An ice resurfacer's hydraulic tank holds about 50 l between a flat 6 mm steel floor and a flat 12 mm steel lid, 320 mm apart, and two of these pieces together close all four sides. The finished tank measures 274 by 580 mm outside, and floor and lid both reach at least 5 mm beyond it. It must stay oil-tight while it carries the lid with about 35 kg of pump, accumulator and valves on a moving vehicle, at -10 to 35 °C; 80 pieces are needed a year.

Four separate sides would need four upright seams. An L-shaped piece with one bend leaves two, and because the pair is identical there is one cutting file and one bending set-up.

The long leg is 580 mm and the short one 271, one sheet thickness less than the tank's 274. Its end therefore butts against the inside of the other piece's long leg and finishes flush. The bend has a 4 mm inside radius.

I use 3 mm S235. A full head of oil presses with only 2.7 kPa; on a strip 320 mm high, held top and bottom, that makes less than 15 MPa. The thickness is chosen more for tight welding to the heavier floor and lid than for strength. All openings stay in floor and lid, so the wall has no holes to seal.

CAD program (build123d, mm):

```python
"""Oil tank wall. Two of these make the four walls."""

from build123d import *

def facing(point, way):
    """A place at point, with its own z along way."""
    return Location(Plane(point, x_dir=(0, 1, 0) if abs(way[0]) > 0.9 else (1, 0, 0), z_dir=way))


def outline(edge, r=0):
    """The face inside an outline, with its corners rounded by r."""
    with BuildSketch() as sketch:
        with BuildLine():
            last, through = edge[0], []
            for item in [*edge[1:], edge[0]]:
                if isinstance(item, list):
                    through = item
                    continue
                if len(through) > 1:
                    Spline(last, *through, item)
                elif through:
                    ThreePointArc(last, through[0], item)
                else:
                    Line(last, item)
                last, through = item, []
        make_face()
        if r:
            fillet(sketch.vertices(), r)
    face = sketch.face()
    return face if face.normal_at().Z > 0 else -face


def bored(part, holes):
    """Holes (mouth, way, d, depth) in a piece."""
    with BuildPart() as drilled:
        add(part)
        for mouth, way, d, depth in holes:
            with Locations(facing(mouth, way)):
                Cylinder(d / 2, depth, align=(Align.CENTER, Align.CENTER, Align.MIN), mode=Mode.SUBTRACT)
    return drilled.part


def folded(line, t, r, width, holes=(), cuts=()):
    """Sheet bent along a line of (x, y) corners, its thickness on the line's left, r inside each bend, width along z."""
    points = [Vector(*p) for p in line]
    ways = [(b - a).normalized() for a, b in zip(points, points[1:])]
    lefts = [Vector(-w.Y, w.X) for w in ways]
    others = [p + (m + n) * (t / (1 + m.dot(n))) for p, m, n in zip(points, lefts[:1] + lefts, lefts + lefts[-1:])]
    with BuildPart() as part:
        with BuildSketch() as sketch:
            add(outline([tuple(p)[:2] for p in points + others[::-1]]))
            for k in range(1, len(points) - 1):
                inner, outer = (others[k], points[k]) if ways[k - 1].cross(ways[k]).Z > 0 else (points[k], others[k])
                fillet(sketch.vertices().sort_by_distance(inner)[0], r)
                fillet(sketch.vertices().sort_by_distance(outer)[0], r + t)
        extrude(amount=width)
        for cut in cuts:
            add(cut, mode=Mode.SUBTRACT)
    return bored(part.part, holes)


OIL_BOX = (-130, -290, 144, 290)
OIL_H = 320

x, y = (OIL_BOX[2] - OIL_BOX[0]) / 2, OIL_BOX[3]

result = folded([(3 - x, -y), (x, -y), (x, y)], 3, 4, OIL_H)
```
